- Sprung plate of a stamping die: clamps 0.6 mm brass strip, guides punch tips, strips them. Millimetres from its centre, y along the feed.
- Punches (die gap 0.035): 6x4 (-3,-132); 3x8 (-0.5,-107); 4x3 (-5,11.75); 6x5 (15,30.5), (24,30.5); 9x13 (-28.5,36.75); 15x11 (19.5,55.5); 9x6 (-19,80.5), (-19,93); 7x3 (30,88); 4x6 (-3.5,124.25); round 3 (5,-132), (22,-132).
- Guide blocks for further punches: 28x64 (-15,-44), 21x38 (19.5,-1).
- Sprung pins, shank 3, collar 4, x=5, pitch 12.5: 18 from y=-119.5, 14 from y=-75.75. Misfeed pin (5,130.5), collar 7, rises 3 before an M5x0.5 sensor.
- Guide-pin bushes 21.96 (±58,±100); M8 bolts (±66,±120); backing plate above, on M5 screws at x=-48, y=-138/-61/2/65/129 and x=48, y=-140/-27/22/60/129, with 5 mm vents (-48,-123), (48,73).
- Standing above the clamped strip: lifters 5.9 wide, 5 high, x=±34, y=-140/-120/-100/-80, right also -60/-41/-23, left -63/-47/-32; guides 8x24 (-36.2,0), 8x44 (36.2,22), 5.4 high; posts 6x7 (-27.5,111), (15.5,111), joined by a 4 mm pin, 10.4 high.
- Springs: 6.4 kN; 20 a year.

Punch tips must stay well inside a 0.035 mm die gap, so their windows are only 0.008 mm a side larger. Such windows must not wear, hence D2. The plate, 155 x 300 x 20 mm, is milled, drilled and tapped, then hardened, wire-cut, ground and jig ground. A 0.3 mm chamfer on top leads the shaped punches in.

The 22 mm bush bores leave 0.04 mm for adhesive, so the bushes can be bonded while standing on their pins. The guide blocks have 0.005 mm a side.

Sprung pins hang by their collars on a step 7 mm above the strip. The backing plate closes their bores. The sensor's thread runs in from the far end, 11.5 mm up, level with the raised misfeed collar.

The underside makes room for what stands on the die:
- recesses 5 mm deep, whose floors push the lifters down with the strip;
- pockets 7 mm deep over the strip guides, 1.6 mm clear;
- slots right through for the posts and their pin.

The model, in build123d:

```python
"""Stripper plate."""

from build123d import *

PLATE_W, PLATE_L, PLATE_EDGE = 155, 300, 0.5
STRIPPER_T = 20
STRIP_T, PITCH, FIRST_STATION = 0.6, 12.5, -132  # brass, 64 wide
GUIDE_GAP = 0.008
SEAT_GAP = 0.005
SEAT_R = 1.5
FINE_MILL_R = 1
BRIDGE_SLOT_R = 2
BREAK = 0.3  # the shaped punches' lead-in, on top of their windows


def mirrored(x, y):
    return [(sx * x, sy * y) for sx in (-1, 1) for sy in (-1, 1)]


def station(k):
    return FIRST_STATION + k * PITCH


PINS = mirrored(58, 100)
LINER_D = 22
CUT = STRIP_T + 0.9
CUTTING = {
    "root": (6, 4, CUT, [(-3, 0)]),
    "notch": (3, 8, CUT, [(-0.5, 2), (-13.5, 9), (-24.5, 9), (13, 9.5), (19.5, 9.5), (26, 9.5)]),
    "trim": (20, 3, CUT, [(-14.5, 5)]),
    "slit": (13, 3, CUT, [(19.5, 11.5)]),
    "edge": (9, 13, CUT, [(-28.5, 13.5)]),  # takes off the left rail
    "parting": (15, 11, CUT, [(19.5, 15)]),  # cuts both necks of the flat terminal
    "chop": (7, 3, CUT, [(30, 17.6)]),  # its near edge chops the right rail
}
CUTOFF_X, CUTOFF_W = -1.5, 4  # cuts the bent terminal's neck; the bare carrier runs on to a scrap reel
CUTOFF = {"cutoff": (CUTOFF_W, 6, CUT, [(CUTOFF_X - CUTOFF_W / 2, 20.5)])}
FORMING = {"bead": (4, 3, 0.3, [(-5, 11.5)]), "prebend": (9, 6, 1.2, [(-19, 17)]), "bend": (9, 6, 3, [(-19, 18)])}  # the ears go to 45, then 90 degrees
COIN_DEPTH, COIN_GIVE = 0.05, 0.17  # punch, backing and die give so much at 600 MPa
COINING = {"coin": (6, 5, COIN_DEPTH + COIN_GIVE, [(15, 13), (24, 13)])}
PUNCHES = CUTTING | CUTOFF | FORMING | COINING
CORNER = 0.5
CARRIER_X = 5
SHANK_D = 3
PIERCES = [(CARRIER_X, station(0)), (22, station(0))]
PILOTS, EJECTORS = [(CARRIER_X, station(k)) for k in range(1, 19)], [(CARRIER_X, station(k + 0.5)) for k in range(4, 18)]
MISFEED = (CARRIER_X, station(21))
COLLAR_D = 4
MISFEED_COLLAR_D = 7
COLLAR_PLAY = 0.5
COLLAR_Z = 7
EJECTOR_HOLE_D = 3.2  # they locate nothing
SENSOR_M = 5
SENSOR_Z = 11.5
SENSOR_DEPTH = PLATE_L / 2 - MISFEED[1]


def boxes_of(punches, beyond={}):
    """Each punch, or its die opening, as a box: x, y, width, length."""
    return [(x, station(k) + beyond.get(kind, 0) / 2, w, l + beyond.get(kind, 0)) for kind, (w, l, _, places) in punches.items() for x, k in places]


def within(insert, items):
    x, y, w, l = insert
    return [item for item in items if abs(item[0] - x) < w / 2 and abs(item[1] - y) < l / 2]


def outside(inserts, items):
    return [item for item in items if not any(within(insert, [item]) for insert in inserts)]


PUNCH_BOXES = boxes_of(PUNCHES)
TRIM_INSERT = (-15, -44, 28, 64)
SLOT_INSERT = (19.5, -1, 21, 38)
BRIDGE_X, BRIDGE_Y, BRIDGE_D, BRIDGE_L = -6, 111, 4, 50  # a pin across the exit guides holds the strip's end down
EXIT_GUIDES = [(BRIDGE_X + side * 21.5, BRIDGE_Y, 6, 7) for side in (-1, 1)]
GUIDE_LIFTERS = [(34, y) for y in (-140, -120, -100, -80, -60, -41, -23)] + [(-34, y) for y in (-140, -120, -100, -80, -63, -47, -32)]
LIFTER_RELIEF_D, LIFTER_RELIEF_DEPTH = 8, 5
STRIPPER_INSERTS = [TRIM_INSERT, SLOT_INSERT]
STRIPPER_POCKETS, STRIPPER_POCKET_DEPTH, STRIPPER_POCKET_R = [(-37.5, 0, 12, 30), (37.5, 21.5, 12, 50), (22.5, 36.5, 25, 21)], 7, 2.5
STRIPPER_SINKS, STRIPPER_SINK_D = [(-6.5, station(k)) for k in range(6, 11)], 7
STRIPPER_SLOTS = [*[(-19, station(k), 6, 3) for k in (12, 13, 14, 15, 16, 19)], *[(-2, station(k), 6, 3) for k in (3, 4)], (-27, 19, 5, 3), (-9, 21, 6, 6), (-11, 86, 3, 7), (-12, 105, 4, 4)]
BRIDGE_SLOTS = [*[(x, y, 9, 10) for x, y, _, _ in EXIT_GUIDES], (BRIDGE_X, BRIDGE_Y, BRIDGE_L, BRIDGE_D + 1)]
ROW_X = 48
STRIPPER_SCREWS = [(-ROW_X, y) for y in (-138, -61, 2, 65, 129)] + [(ROW_X, y) for y in (-140, -27, 22, 60, 129)]
STRIPPER_VENTS = [(-ROW_X, -123), (ROW_X, 73)]
STRIPPER_HOLES, STRIPPER_HOLE_D = [(-ROW_X, y) for y in (-115, -74, -23, 27, 77, 121, 144)] + [(ROW_X, y) for y in (-126, -117, -3)], 4
BOLTS = mirrored(66, 120)
BIG = 8
SMALL = 5
UP = (Align.CENTER, Align.CENTER, Align.MIN)


def slab(width, length, thick, edge):
    with BuildSketch() as outline:
        RectangleRounded(width, length, 2 * edge)
    chamfer(extrude(outline.sketch, thick).edges().filter_by(Plane.XY), edge)


def holes(places, d, depth, z=0):
    if places:
        with Locations(*[(x, y, z) for x, y in places]):
            Cylinder(d / 2, depth, align=UP, mode=Mode.SUBTRACT)


def windows(boxes, gap, depth, z=0, radius=CORNER):
    if boxes:
        with BuildSketch(Plane.XY.offset(z)) as outlines:
            for x, y, w, l in boxes:
                with Locations((x, y)):
                    RectangleRounded(w + 2 * gap, l + 2 * gap, radius + gap)
        extrude(outlines.sketch, depth, mode=Mode.SUBTRACT)


def guide_windows(boxes):
    windows(boxes, GUIDE_GAP, STRIPPER_T)
    chamfer(edges(Select.LAST).group_by(Axis.Z)[-1], BREAK)


with BuildPart() as plate:
    slab(PLATE_W, PLATE_L, STRIPPER_T, PLATE_EDGE)
    holes(PINS, LINER_D, STRIPPER_T)
    holes(BOLTS, BIG, STRIPPER_T)
    holes(STRIPPER_SCREWS + STRIPPER_VENTS, SMALL, STRIPPER_T)
    holes(STRIPPER_HOLES, STRIPPER_HOLE_D, STRIPPER_T)
    holes(GUIDE_LIFTERS, LIFTER_RELIEF_D, LIFTER_RELIEF_DEPTH)
    holes(outside(STRIPPER_INSERTS, STRIPPER_SINKS), STRIPPER_SINK_D, LIFTER_RELIEF_DEPTH)
    holes([*PIERCES, *PILOTS, MISFEED], SHANK_D + 2 * GUIDE_GAP, STRIPPER_T)
    holes(EJECTORS, EJECTOR_HOLE_D, STRIPPER_T)
    holes(PILOTS + EJECTORS, COLLAR_D + COLLAR_PLAY, STRIPPER_T, COLLAR_Z)
    holes([MISFEED], MISFEED_COLLAR_D + COLLAR_PLAY, STRIPPER_T, COLLAR_Z)
    with Locations(Location((CARRIER_X, PLATE_L / 2, SENSOR_Z), (90, 0, 0))):
        Cylinder(SENSOR_M / 2, SENSOR_DEPTH, align=UP, mode=Mode.SUBTRACT)
    windows(STRIPPER_POCKETS, 0, STRIPPER_POCKET_DEPTH, radius=STRIPPER_POCKET_R)
    windows(STRIPPER_INSERTS, SEAT_GAP, STRIPPER_T, radius=SEAT_R - SEAT_GAP)
    guide_windows(outside(STRIPPER_INSERTS, PUNCH_BOXES))
    windows(STRIPPER_SLOTS, 0, STRIPPER_POCKET_DEPTH, radius=FINE_MILL_R)
    windows(BRIDGE_SLOTS, 0, STRIPPER_T, radius=BRIDGE_SLOT_R)

result = plate.part
```
